A round rubber motor lead, 6 mm across, climbs the flat outer wall of a boat's polypropylene hull, partly under water, and must be held there with its axis 10 mm off the wall. Students pull the lead out by hand when they take a motor off and push it back afterwards, with nothing cut or unscrewed and no hole made in the 3 mm skin; four holders are needed a year.

No hole in the skin and a polypropylene wall mean welding, so the clip is polypropylene too. It is a flat shape, cut by laser from 6 mm sheet.

The foot is 40 mm long and 3 mm thick, which gives a weld on both sides well clear of the lead. A 9 mm stem carries a 6 mm seat centred 10 mm from the wall.

Two horns close round the seat to a throat of 5.2 mm. The lead must squeeze past 0.4 mm on each side, which rubber and horns share, and then it stays in. Above the throat the mouth flares to 6.6 mm, so the lead finds its way by feel. The horns end 13.5 mm from the wall.

CAD program (CadQuery, mm):

```python
"""Lead clip."""

import math
import cadquery as cq

THRUSTER_LEAD = 6
CLIP_WALL = 3
CLIP_FOOT = 40
CLIP_BARB = 0.4
LEAD_CLIP_OFF = 10
FRAME_T = 6

d = THRUSTER_LEAD
off = LEAD_CLIP_OFF

throat = d / 2 - CLIP_BARB
lip = off + math.sqrt(d ** 2 / 4 - throat ** 2)
mouth = [(throat, off), (throat, lip + 0.5), (throat + 0.7, lip + 2), (d, lip + 2), (d, lip + d)]

lead = cq.Workplane("XY", origin=(0, off, 0))
clip = (
    cq.Workplane("XY")
    .box(CLIP_FOOT, CLIP_WALL, FRAME_T, centered=(True, False, False))
    .union(
        cq.Workplane("XY").box(d / 2 + 2 * CLIP_WALL, off, FRAME_T, centered=(True, False, False))
    )
    .union(lead.circle(d / 2 + CLIP_WALL).extrude(FRAME_T))
    .cut(lead.circle(d / 2).extrude(FRAME_T))
    .cut(
        cq.Workplane("XY")
        .polyline(mouth + [(-x, y) for x, y in reversed(mouth)])
        .close()
        .extrude(FRAME_T)
    )
)

result = clip
```
